A toy robot uses this gear three times: once driven at right angles by a pinion at 2:1, and twice as a crank that moves a link. It belongs to a kit of module 1, 20° gears and should mesh with them on parallel axles too.

Datum: its axis, and its front face at z = 0.
- Axle: a cross 6.8 mm over arms 2.4 mm thick, pushed in and out by hand. A stop meets the gear's back at z = -9.2.
- Pinion: 20 teeth, bevelled. Its axis runs 5.6 mm in front of the face, and its toothed end is 18.4 mm from this gear's axis.
- Link pin: 10 mm off the axis, 6.8 mm thick, free to turn. Its 7.6 mm collar reaches 0.75 mm behind the face, and its barbs open at z = -8.95.
- The two cranks must stand half a turn apart.
- Stall: 140 N mm, or 14 N at the pin.
- 60,000 a year.

Two to one against 20 teeth makes 40 teeth, on a 40 mm pitch circle. Spur teeth serve the parallel axles; toward the front they run out into bevelled gaps for the pinion. At stall a tooth carries 140 / 20 = 7 N. Acetal runs well unlubricated, and moulding forms every tooth at once.

Four pin holes stand at 10 mm radius, so the cranks can be set half a turn apart. Each has a mouth for the collar, and its boss ends at z = -9, where the barbs catch.

The rim is 7.2 mm thick, but recesses from both faces leave a 1.5 mm web, which keeps the walls even and the teeth true.

The hub must hold an axle yet come off by hand. Slits part its back into four fingers, 4.2 mm long, that pinch the axle's arms by 0.08 mm near their tips. The rest of the bore has 0.02 mm of play, which its draft opens to 0.1 mm at the front, and only drives. The bore is turned 45° from the holes, so the slits open between the pin bosses.

The model, in CadQuery:

```python
"""Crank gear. As a crank, it is pushed home against the stop at its back."""

import math
import cadquery as cq

PITCH = 10  # from hole to hole, and the section of every rod
HALF = PITCH / 2
BORE = 7  # in the middle of a hole
MOUTH, MOUTH_DEPTH = 7.9, 1  # the step at each end of a hole, for the pins' collars and barbs
RING = 9.9
DRAFT, CORE_DRAFT = 0.6, 1  # of walls, and of holes, pegs and pockets
PLAY = 0.2
PINCH, PINCH_L, SLIP = 0.08, 1.5, 0.02  # the fingers of a slit hub pinch an axle at their tips; the rest of the bore only drives it
HUB_D, FINGER = 9, 4.2
LEAD_IN = 0.3
CROSS, CROSS_ARM = 6.8, 2.4  # section of the axles
CRANK_TEETH = 40
CRANK_T = 9.2
RIM_T = 7.2
THROW = PITCH


def polar(r, angle):
    """The point at a radius and an angle in degrees."""
    return r * math.cos(math.radians(angle)), r * math.sin(math.radians(angle))


def turned(*outline):
    """A solid of revolution about z, from its (r, z) outline."""
    return cq.Workplane("XZ").polyline(outline).close().revolve(360, (0, 0, 0), (0, 1, 0))


def post(diameter, z0, z1, draft=DRAFT):
    """A round boss that narrows by the draft from z0 toward z1."""
    return turned((0, z0), (diameter / 2, z0), (diameter / 2 - abs(z1 - z0) * math.tan(math.radians(draft)), z1), (0, z1))


def bore(depth):
    """The radius of a building hole, so far below its face."""
    return BORE / 2 + (HALF - depth) * math.tan(math.radians(CORE_DRAFT if depth < HALF else DRAFT))


HOLE_MOUTH = [(MOUTH / 2 + 0.05, 1), (MOUTH / 2 - 0.05, -MOUTH_DEPTH), (bore(MOUTH_DEPTH), -MOUTH_DEPTH)]  # (r, z), with the face at z = 0


def through_hole():
    """A building hole along z through a rod, with a mouth only at the top."""
    near = [(r, z + HALF) for r, z in HOLE_MOUTH]
    return turned((0, HALF + 1), *near, (BORE / 2, 0), (bore(-1), -HALF - 1), (0, -HALF - 1))


def crossed_plates(*outline):
    """Two plates that cross on z, from the (half thickness, z) outline of each."""
    points = [*outline, *[(-half, z) for half, z in outline[::-1]]]
    plates = [cq.Workplane(plane).polyline(points).close().extrude(PITCH, both=True) for plane in ("XZ", "YZ")]
    return plates[0].union(plates[1])


def cross_bore(length, fingers, draft=DRAFT / 2):
    """A bore for an axle, up from z = 0, which grips only at that end. Its slits part the hub there into four fingers so long."""
    pad, slip, reach = (CROSS_ARM - PINCH) / 2, (CROSS_ARM + SLIP) / 2, (CROSS + PLAY) / 2
    grow, mouth = (length - PINCH_L) * math.tan(math.radians(draft)), length - LEAD_IN
    tips = [(pad + LEAD_IN, 0), (pad, LEAD_IN)]
    slits = [(HALF, 0), (HALF, fingers), (reach, fingers)]
    plates = crossed_plates(*tips, (pad, PINCH_L), (slip, PINCH_L + 0.5), (slip + grow, mouth), (slip + grow + LEAD_IN, length))
    return plates.intersect(turned((0, 0), *slits, (reach + grow, length), (0, length)))


def gear_outline(teeth, module, backlash, addendum, dedendum):
    """Involute teeth of 20 degrees, each flank one arc, with a tooth on +x."""
    pitch, pressure = module * teeth / 2, math.radians(20)
    base = pitch * math.cos(pressure)
    radii = pitch - dedendum * module, pitch, pitch + addendum * module

    def half_angle(r):
        roll = math.acos(min(base / r, 1))
        return math.degrees((math.pi * module / 2 - backlash) / (2 * pitch) + math.tan(pressure) - pressure - math.tan(roll) + roll)

    outline = cq.Workplane("XY").moveTo(*polar(radii[0], -half_angle(radii[0])))
    for k in range(teeth):
        at = 360 * k / teeth
        rising, falling = [polar(r, at - half_angle(r)) for r in radii], [polar(r, at + half_angle(r)) for r in radii[::-1]]
        outline = outline.threePointArc(*rising[1:]).lineTo(*falling[0]).threePointArc(*falling[1:])
        if k < teeth - 1:
            outline = outline.lineTo(*polar(radii[0], at + 360 / teeth - half_angle(radii[0])))
    return outline.close()


def tooth_gaps(teeth, root_knee, root_end, gap, flare=1):
    """Spur gaps that run out into bevel gaps, whose floor rises from root_knee below the face to the radius root_end on it."""
    root = teeth / 2 - 1.25
    start, way = cq.Vector(root, 0, -root_knee), cq.Vector(root_end - root, 0, root_knee).normalized()
    spur = (
        cq.Workplane("XY")
        .circle(teeth / 2 + 2)
        .extrude(-PITCH)
        .cut(gear_outline(teeth, 1, 0.15, 1, 1.25).extrude(-PITCH))
    )
    groove = (
        cq.Workplane(cq.Plane(origin=start - way * 2, xDir=(0, 1, 0), normal=way * -1))
        .polyline([(-gap / 2, 0), (gap / 2, 0), (gap / 2 + flare, 2.6), (-gap / 2 - flare, 2.6)])
        .close()
        .extrude(-2.5 - math.hypot(root - root_end, root_knee))
    )
    return spur, [groove.rotate((0, 0, 0), (0, 0, 1), (k + 0.5) * 360 / teeth).val() for k in range(teeth)]


CRANK_GEAR_HOLES = [(THROW, 0), (0, THROW), (-THROW, 0), (0, -THROW)]

front, back = -3.5, FINGER - CRANK_T

# a disc whose edge is bevelled toward z = 0
gear = turned((0, 0), (17, 0), (21.2, -3.2), (21.2, -RIM_T), (0, -RIM_T))
gear = gear.cut(post(29.2, 0, front)).cut(post(34, -RIM_T, back))
gear = gear.union(post(11, front, -PLAY)).union(post(HUB_D, back, -CRANK_T))
for x, y in CRANK_GEAR_HOLES:
    gear = gear.union(post(RING, front, 0).translate((x, y, 0)))
    gear = gear.union(post(HUB_D, back, MOUTH_DEPTH - PITCH).translate((x, y, 0)))
for x, y in CRANK_GEAR_HOLES:
    gear = gear.cut(through_hole().translate((x, y, -HALF)))
gear = gear.cut(cross_bore(CRANK_T - PLAY, FINGER).rotate((0, 0, 0), (0, 0, 1), 45).translate((0, 0, -CRANK_T)))

spur, grooves = tooth_gaps(CRANK_TEETH, 4.1, 15.8, 1.3)
gear = gear.cut(spur)
gear = cq.Workplane(obj=gear.val().cut(*grooves).clean())

result = gear
```
